A 40 mm loudspeaker is screwed down behind a grille, and air must not leak round its rim from front to back, nor may the rim buzz on the plastic. The rim's flat face runs from 35 to 40 mm in diameter. It faces a round ledge from 37 to 40 mm in diameter, 1.4 mm away once the screws are tight; three ribs and three bosses stand round the ledge, on or just outside a 40.3 mm circle. Design the seal for this gap, for dry rooms and 50,000 speakers a year.

Soft closed-cell foam does both jobs: it fills the leak and keeps the vibrating rim off hard plastic. Open-cell foam would still let air through at this squeeze. The ring is die cut from 2 mm self-adhesive sheet and squeezed to 1.4 mm, or 30%, when the speaker is screwed down.

Its outside is 40 mm, so the ribs and bosses centre it with 0.15 to 0.3 mm to spare. The ledge is only about 1.5 mm wide, and a ring that narrow would stretch and twist on its way from the backing paper. With an inside of 34 mm the band is 3 mm wide and can be handled. The inner half simply overhangs the ledge.

The model, in CadQuery:

```python
"""Speaker gasket."""

import cadquery as cq

FOAM_T = 2
SPEAKER_D = 40

result = (
    cq.Workplane("XY")
    .circle(SPEAKER_D / 2)
    .circle((SPEAKER_D - 6) / 2)
    .extrude(FOAM_T)
)
```
